A ball bearing sits in a motor's front housing and must not move along the shaft. This part holds it in from behind.

- Bearing: outer ring 62 mm across; its end face begins at 52 mm and has a 1 mm edge chamfer. The inner ring and the seal must stay free.
- Housing: four M4 threads on a 76 mm circle; the face round them lies 0.2 mm below the bearing's end face.
- A hub 40 mm across turns in the middle.
- Behind, other parts begin 4.8 mm from the bearing's end face.
- Push on the bearing: 450 N towards this part. The clamping should also stop the ring from creeping when the aluminium seat opens with heat.
- 3,000 a year; up to 105 °C.

A flat ring does the job, so it is laser cut from 4 mm C45. The four holes are then drilled and countersunk in a jig, and the ring is zinc plated last, so that the holes are coated too.

The 54 mm bore touches the bearing's outer ring only, on a band 3 mm wide inside its chamfer. It also clears the turning hub by 7 mm all round.

The thickness fits the 4.8 mm of room only if no screw head stands out. M4 countersunk heads sink in about 2.5 mm and finish flush. The outside is 88 mm, which leaves 1.5 mm of metal round the heads.

The push is 450 / 4 = 113 N per screw, far below what an M4 screw clamps with. As the bearing stands 0.2 mm proud of the housing, the clamping force goes into its ring and should hold it by friction when the seat opens.

The model, in CadQuery:

```python
"""Bearing retainer. z = 0 is its rear face, where the screw heads sink in; the bearing's end face lies at z = 4."""

import cadquery as cq

SCREW_D = 4
SCREW_CLEAR = 4.5
SUNK_HEAD = 2.24  # ISO 10642: head diameter over thread diameter
RETAINER_PCD = 76
RETAINER_D = 88
RETAINER_BORE = 54
RETAINER_T = 4

retainer = (
    cq.Workplane("XY")
    .circle(RETAINER_D / 2)
    .circle(RETAINER_BORE / 2)
    .extrude(RETAINER_T)
    .faces("<Z")
    .workplane(origin=(0, 0, 0))
    .polarArray(RETAINER_PCD / 2, 45, 360, 4)
    .cskHole(SCREW_CLEAR, SUNK_HEAD * SCREW_D, 90)
)

result = retainer
```
